A tamping rammer's engine hangs by its front flange from a cast housing. At each jump the engine tries to nod on that flange. This part ties its feet to the housing from below.

Datum: the engine's flange face, on the middle line; distances run rearward.

- The engine's feet and the housing's foot lie in one plane, and this part fits under both.
- Engine feet: four 9 mm holes for M8 bolts, at 30 and 110 mm, 81 mm each side.
- Housing foot: two M10 threads, 23 mm deep, at −60 mm, 25 mm each side. M10 × 25 bolts come from below.
- The leg's guide cylinder stands in front. Its round shoulder reaches back to −93 mm, and its top is 38 mm below the plane of the feet.
- The engine weighs 14.5 kg and is shaken at about 10 g, 11 times a second.
- Stones and wet soil fly up from below.
- 1,500 a year are needed.

All the mounting points lie in one plane, so a flat steel plate joins them directly and works mostly along its own plane, where it is stiffest.

It is S235 sheet, 4.76 mm thick, laser cut, bent once and painted against wet and stones. An M10 × 25 bolt through it still has about 20 mm in the housing's 23 mm thread.

The plate is 200 mm wide and runs from −90 to 126 mm. That leaves 14.5 mm of metal outside the outer bolt holes at the sides and 11.5 mm at the rear. The holes are 9 mm for the engine's bolts and 11 mm for the housing's, which allows for the spread between two separate castings.

The front edge is turned down, 44 mm deep overall, with an inside radius of 6 mm. This lip stiffens the plate across its width and stands in front of the housing's bolt heads. Its lower corners are cut off at 16 mm so that they don't catch.

The part in CadQuery (millimetres):

```python
"""Engine plate."""

import cadquery as cq

CASE_REAR = 109
BELL_FOOT = 26
BELL_FOOT_PITCH = 50
ENGINE_Z = 182
ENGINE_FEET = [(x, y) for x in (-81, 81) for y in (30, 110)]
PLATE_T, PLATE_R, PLATE_W, PLATE_FRONT, PLATE_REAR, PLATE_LIP, PLATE_CORNER = 4.76, 6, 200, -90, 126, 44, 16

BELL_L = ENGINE_Z - CASE_REAR
PLATE_BOLTS = [(x, BELL_FOOT / 2 - BELL_L) for x in (BELL_FOOT_PITCH / 2, -BELL_FOOT_PITCH / 2)]

bend = PLATE_R + PLATE_T  # outside radius

result = (
    cq.Workplane("YZ")
    .moveTo(PLATE_REAR, 0)
    .lineTo(PLATE_FRONT + bend, 0)
    .tangentArcPoint((PLATE_FRONT, -bend), relative=False)
    .lineTo(PLATE_FRONT, -PLATE_LIP)
    .lineTo(PLATE_FRONT + PLATE_T, -PLATE_LIP)
    .lineTo(PLATE_FRONT + PLATE_T, -bend)
    .tangentArcPoint((PLATE_FRONT + bend, -PLATE_T), relative=False)
    .lineTo(PLATE_REAR, -PLATE_T)
    .close()
    .extrude(PLATE_W / 2, both=True)
    .edges("|Y")
    .edges("<Z")
    .chamfer(PLATE_CORNER)
    .copyWorkplane(cq.Workplane("XY"))
    .pushPoints(ENGINE_FEET)
    .hole(9, PLATE_T)
    .pushPoints(PLATE_BOLTS)
    .hole(11, PLATE_T)
)
```
